Top half of a mains-powered table console. Datum: front wall x = 0, centre line y = 0, table z = 0.
- The lower half meets it at z = 36: 290 by 240 mm, corners 18 mm, with a lip 1.2 mm thick and 2 mm high along the inside.
- Four 2.9 by 9.5 mm screws come up from it through columns, 11 mm across at the top, which end at z = 46 at (-26, ±106) and at z = 86 at (-266, ±106). The screw heads bear 2.5 mm lower.
- Screen frame: 222 by 155 by 5 mm, sloping 31.5°, lower edge at x = -1.5, z = 48.5, lowered in from above. Four bosses, 6 mm across and 9 mm long, stand under it, 100 mm to each side of the middle, 64 and 134 mm up the slope; screws enter them from inside. Display and keys hang through it.
- A steel back panel, its outer face at x = -285, spans y = -82 to 92, up to z = 93, and carries the mains inlet.

Wiring rises to z = 97 at the back. Height limit 150 mm. 3,000 a year.

The sloping screen sets the height: 155 mm at 31.5° rises by 81 mm from its lower edge, and the ridge behind it ends at about 133 mm. Mains wiring inside calls for a flame-retardant plastic, so the shell is moulded in PC-ABS V0, 2.5 mm thick, with 1.5° of draft on its sides and edges rounded by 5 mm.

The frame sits in a recess 5 mm deep whose walls stand upright, so it drops straight in and the mould opens in the same direction. Four cups take its bosses. Their screw holes are slots, since the screws enter at the slope's angle. A large window lets display and keys through.

Columns reach down to the four shell screws, with pilot holes 9 mm deep in front and 16 mm at the back. A step in the rim takes the lower half's lip. The notch at the back stays about 5 mm inside the steel panel's edge. The top has a shallow tray.

The model, in FreeCAD:

```python
"""Upper shell."""

import math
import FreeCAD as App
import Part
from FreeCAD import Vector

DRAFT = 1  # of moulded faces, degrees


def sin(degrees):
    return math.sin(math.radians(degrees))


def cos(degrees):
    return math.cos(math.radians(degrees))


def tan(degrees):
    return math.tan(math.radians(degrees))


X, Y, Z = Vector(1, 0, 0), Vector(0, 1, 0), Vector(0, 0, 1)

SHELL_L, SHELL_W, SHELL_CORNER = 290, 240, 18
SHELL_T, SHELL_EDGE, SHELL_DRAFT = 2.5, 5, 1.5
SPLIT_Z = 36
LIP = (1.2, 2)
SLOPE = 31.5
FACE = App.Placement(Vector(-1.5, 0, 48.5), App.Rotation(Y, SLOPE) * App.Rotation(Z, 90))  # on the glass: x across, y up the slope
RIDGE_Y, RIDGE_R, TOP_LINE = 164, 15, [(-218, 114), (-300, 101)]
DISH_AT, DISH, DISH_R, DISH_TILT = (-230, 0, 107), (50, 90), 40, -10  # the shallow tray in the top
BEZEL_W = 222
BEZEL_L = 155
BEZEL_R = 12
BEZEL_H = 5
LEDGE = 9
BOSS_D, BOSS_H, PILOT, CLEAR = 6, 9, 2.3, 3.3  # for thread-forming screws 2.9
BEZEL_BOSSES = [(x, y) for x in (-100, 100) for y in (64, 134)]
SHELL_SCREWS = [(x, y, z) for x, z in ((-26, 46), (-266, 86)) for y in (-106, 106)]  # where the shells' bosses meet
REAR_Y, REAR_TOP, REAR_LAP = (-82, 92), 93, 5  # the upstand that shows in the shell's notch


def rounded(width, length, radius):
    """The outline of a rounded rectangle, centred on the origin."""
    x, y = width / 2 - radius, length / 2 - radius
    arcs = []
    for i, centre in enumerate((Vector(x, y, 0), Vector(-x, y, 0), Vector(-x, -y, 0), Vector(x, -y, 0))):
        circle = Part.Circle(centre, Z, radius)
        arcs.append(Part.ArcOfCircle(circle, i * math.pi / 2, (i + 1) * math.pi / 2).toShape())
    edges = []
    for i, arc in enumerate(arcs):
        edges += [Part.LineSegment(arcs[i - 1].Vertexes[-1].Point, arc.Vertexes[0].Point).toShape(), arc]
    return Part.Wire(edges)


def centred_box(length, width, height, centre):
    return Part.makeBox(length, width, height, centre - Vector(length / 2, width / 2, height / 2))


def taper(d, height, at, angle=DRAFT / 2):
    """A boss or a cored hole of diameter d at its base; with a positive angle it widens along +z."""
    return Part.makeCone(d / 2, d / 2 + height * tan(angle), height, Vector(*at))


def plan(z, inset):
    """The shells' outline at a height, less inset."""
    inset += abs(z - SPLIT_Z) * tan(SHELL_DRAFT)
    outline = rounded(SHELL_L - 2 * inset, SHELL_W - 2 * inset, SHELL_CORNER - inset)
    return Part.Face(outline.translated(Vector(-SHELL_L / 2, 0, z)))


def offset(solid, amount):
    """The solid grown by amount, its edges rounded."""
    return Part.makeSolid(solid.makeOffsetShape(amount, 0.0001, True))


def drafted_block(z, grow, height):
    """The shells' outline, grown, drawn up from z with the shells' draft."""
    x, y = SHELL_L / 2 - SHELL_CORNER, SHELL_W / 2 - SHELL_CORNER  # the corners' axes
    r1 = SHELL_CORNER + grow
    r2 = r1 - height * tan(SHELL_DRAFT)
    along = [Vector(-x, -y - r1, 0), Vector(-x, y + r1, 0), Vector(-x, y + r2, height), Vector(-x, -y - r2, height)]
    across = [Vector(-x - r1, -y, 0), Vector(x + r1, -y, 0), Vector(x + r2, -y, height), Vector(-x - r2, -y, height)]
    block = Part.Face(Part.makePolygon(along + along[:1])).extrude(X * (2 * x))
    parts = [Part.Face(Part.makePolygon(across + across[:1])).extrude(Y * (2 * y))]
    for i, axis in enumerate((Vector(x, y, 0), Vector(-x, y, 0), Vector(-x, -y, 0), Vector(x, -y, 0))):
        parts.append(Part.makeCone(r1, r2, height, axis, Z, 90).rotated(axis, Z, 90 * i))
    return block.multiFuse(parts).removeSplitter().translated(Vector(-SHELL_L / 2, 0, z))


def hood(inset):
    """The upper shell's body less inset: a core, rounded all over, less the tray."""
    under = 12
    grow = under * tan(SHELL_DRAFT) - SHELL_EDGE
    slope = [FACE.multVec(Vector(0, y, -SHELL_EDGE)) for y in (-10, RIDGE_Y - 2)]
    top = [Vector(x, 0, z - SHELL_EDGE) for x, z in TOP_LINE]

    dish = offset(Part.makeBox(*DISH, 1, Vector(-DISH[0] / 2, -DISH[1] / 2, DISH_R)), DISH_R + inset)
    dish = dish.transformed(App.Placement(Vector(*DISH_AT), App.Rotation(Y, DISH_TILT)).toMatrix())

    lines = Part.makePolygon([top[1], Vector(top[1].x, 0, 0), Vector(slope[0].x, 0, 0), *slope])
    arc = Part.Arc(slope[1], *top).toShape()
    side = Part.Face(Part.Wire(lines.Edges + [arc])).translated(Y * -SHELL_W).extrude(Y * (2 * SHELL_W))
    ridge = [e for e in side.Edges if e.CenterOfMass.distanceToPoint(slope[1]) < 0.01]
    side = side.makeFillet(RIDGE_R - SHELL_EDGE, ridge)

    core = drafted_block(SPLIT_Z - under, grow, 130).common(side).removeSplitter().Solids[0]
    return offset(core, SHELL_EDGE - inset).cut(dish)


def well(x, y, width, length, radius, depth, wall=0):
    """An upright, drafted pit whose floor lies depth under the glass; wall: the same with a wall round it."""
    rise = 40
    floor = App.Placement(FACE.multVec(Vector(x, y, -depth)) - Vector(0, 0, wall / cos(SLOPE)), FACE.Rotation).toMatrix()
    width, length, radius, grow = width + 2 * wall, length + 2 * wall / cos(SLOPE), radius + wall, rise * tan(DRAFT)
    low = rounded(width, length, radius).transformed(floor)
    high = rounded(width + 2 * grow, length + 2 * grow, radius + grow).transformed(floor).translated(Z * rise)
    return Part.makeLoft([low, high], True, True)


def wells(wall):
    """The bezel's seat, open toward the front, and a cup for each of its bosses."""
    top = BEZEL_L - BEZEL_H * tan(SLOPE) + 0.4
    shift = BOSS_H * tan(SLOPE)
    return [well(0, top / 2 - 15, BEZEL_W + 0.4, top + 30, BEZEL_R, BEZEL_H, wall),
            *[well(x, y - shift / 2, BOSS_D + 2, BOSS_D + shift + 3, 2, BEZEL_H + BOSS_H, wall) for x, y in BEZEL_BOSSES]]


def upper_outside():
    outside = hood(0)
    for pit in wells(0):
        outside = outside.cut(pit)
    return outside.removeSplitter()


def make_upper_shell():
    room = hood(SHELL_T)
    for pit in wells(SHELL_T):
        room = room.cut(pit)
    for place in SHELL_SCREWS:
        room = room.cut(taper(BOSS_D, 30, place))
    room = room.removeSplitter()

    window = well(0, BEZEL_L / 2 - 1, BEZEL_W - 2 * LEDGE, BEZEL_L - 2 * LEDGE - 2, 4, BEZEL_H).translated(Vector(0, 0, -15))
    places = [Vector(FACE.multVec(Vector(x, y, -BEZEL_H - BOSS_H)).x - 2, x, 0) for x, y in BEZEL_BOSSES]
    places += [Vector(x, y + math.copysign(2, y), 0) for x, y, _ in SHELL_SCREWS[:2]]
    for place in places:
        window = window.cut(centred_box(22, 14, 400, place))

    shell = upper_outside().cut(room)
    shell = shell.common(Part.makeBox(SHELL_L + 100, SHELL_W + 100, 200, Vector(-SHELL_L - 50, -SHELL_W / 2 - 50, SPLIT_Z)))
    shell = shell.cut(window)
    shell = shell.cut(plan(SPLIT_Z, SHELL_T - LIP[0] - 0.15).extrude(Z * (LIP[1] + 0.3)))

    low, high, top = REAR_Y[0] + REAR_LAP, REAR_Y[1] - REAR_LAP, REAR_TOP - REAR_LAP
    corners = [(low - 1, SPLIT_Z - 1), (high + 1, SPLIT_Z - 1), (high - 1, top), (low + 1, top), (low - 1, SPLIT_Z - 1)]
    notch = Part.Face(Part.makePolygon([Vector(-SHELL_L - 1, y, z) for y, z in corners])).extrude(X * 8)
    notch = notch.makeFillet(4, [e for e in notch.Edges if e.BoundBox.XLength > 7 and e.CenterOfMass.z > top - 1])
    shell = shell.cut(notch)

    for places, depth in ((SHELL_SCREWS[:2], 9), (SHELL_SCREWS[2:], 16)):
        for place in places:
            shell = shell.cut(taper(PILOT + 0.1, depth, place, -DRAFT / 2))
    for x, y in BEZEL_BOSSES:
        shell = shell.cut(centred_box(5, CLEAR, 12, FACE.multVec(Vector(x, y, -BEZEL_H - BOSS_H - SHELL_T / 2))))
    return shell.removeSplitter()


result = make_upper_shell()
Part.show(result)
```
